Wires to a moving crane bridge arrive in one spring conduit of 8 mm and leave for the trolley in another of 6 mm; where they part, a small box must anchor both conduits and hold a terminal block of 16 × 12 × 10 mm. It hangs on the outer face of the bridge's flat end plate, and from that plate's lower edge and centre line two screw heads, 5.7 mm across, stand on the plate at ±29 mm and 10 mm up, a bracket comes down to 22 mm up, and a window is 30.5 mm away from the plate. The conduits hang from below and end in threaded ferrules, M10 × 0.75 and M8 × 0.75, with nuts 13 and 11 mm across flats; thin wires go up to two switches above, the bridge shakes gently at each start, customers can see the box, and we need 1,500 a year.

An open-topped tray folded from 1.5 mm steel suits this: the conduits enter through the floor, and the switch wires leave upward without holes or bushings.

- **Size:** 72 mm long, 22 mm deep and 20 mm high. It stays 2 mm under the bracket and 8.5 mm from the window.
- **Floor:** holes of 10.5 and 8.5 mm take the ferrules, 38 mm apart. The terminal block's tapped hole lies between them, where the cores divide. The 19 mm inside width lets both nuts turn.
- **Wall on the plate:** it is only 40 mm long, so it lies flat between the two screw heads at ±29 mm. Two pressed-in M3 nuts take screws from the plate's far side.
- **End wall:** a 3.4 mm hole holds a tie mount, which takes the pull of the moving wires.

It is laser-cut, folded, tumbled and painted white.

CAD program (FreeCAD, mm):

```python
"""Junction box. The end plate's outer face is x = -142, its centre line y = 0 and its lower edge z = 722; z is up."""

import FreeCAD as App
import Part
from FreeCAD import Vector

M3_CLEAR = 3.4
CLINCH_HOLE = 4.2
SHEET = 1.5
PLATE = 2
END_X = 140
END_LOW = 722
JUNCTION, JUNCTION_SCREWS = (22, 72, 20), [(4.5, 734), (15, 734)]
CONDUITS = [(13, 8), (-25, 6)]  # where each enters the junction box, and its diameter
FERRULE_WALL = 1
FERRULE_PLAY = 0.5
BOX_TIE = (-150, 730)


def strip(outer, inner, along):
    """A folded sheet: the section between its outer and inner points, drawn out along a vector and rounded at the bends."""
    outer = [Vector(*p) for p in outer]
    inner = [Vector(*p) for p in inner]
    sheet = Part.Face(Part.makePolygon(outer + inner[::-1] + outer[:1])).extrude(along)
    for points, radius in ((outer, 2 * SHEET), (inner, SHEET)):
        middles = [p + along * 0.5 for p in points[1:-1]]
        edges = [e for e in sheet.Edges if any(e.CenterOfMass.distanceToPoint(m) < 0.001 for m in middles)]
        sheet = sheet.makeFillet(radius, edges)
    return sheet


def ferrule_hole(conduit):
    return conduit + 2 * FERRULE_WALL + FERRULE_PLAY


w, length, h = JUNCTION
wall, mid = -END_X - PLATE, -END_X - PLATE - w / 2
back, side = wall - w, length / 2
top, floor = END_LOW + h, END_LOW + SHEET

back_fold = strip(
    [(back, -side + 4, top), (back, -side + 4, END_LOW), (mid, -side + 4, END_LOW)],
    [(back + SHEET, -side + 4, top), (back + SHEET, -side + 4, floor), (mid, -side + 4, floor)],
    Vector(0, length - 8, 0),
)
wall_fold = strip(
    [(mid, -20, END_LOW), (wall, -20, END_LOW), (wall, -20, top)],
    [(mid, -20, floor), (wall - SHEET, -20, floor), (wall - SHEET, -20, top)],
    Vector(0, 40, 0),
)
side_folds = strip(
    [(back + 4, -side, top), (back + 4, -side, END_LOW), (back + 4, side, END_LOW), (back + 4, side, top)],
    [(back + 4, -side + SHEET, top), (back + 4, -side + SHEET, floor), (back + 4, side - SHEET, floor), (back + 4, side - SHEET, top)],
    Vector(w - 8, 0, 0),
)
back_plate = Part.makeBox(SHEET, length, h - 4, Vector(back, -side, END_LOW + 4))
box = side_folds.multiFuse([back_fold, wall_fold, back_plate]).removeSplitter()

holes = [
    Part.makeCylinder(d / 2, SHEET, Vector(mid, y, END_LOW))
    for y, d in [*[(y, ferrule_hole(d)) for y, d in CONDUITS], (-6, 2)]
]
holes += [
    Part.makeCylinder(CLINCH_HOLE / 2, SHEET, Vector(wall - SHEET, y, z), Vector(1, 0, 0))
    for y, z in JUNCTION_SCREWS
]
holes.append(Part.makeCylinder(M3_CLEAR / 2, SHEET, Vector(BOX_TIE[0], -side, BOX_TIE[1]), Vector(0, 1, 0)))

result = box.cut(holes).removeSplitter()
Part.show(result)
```
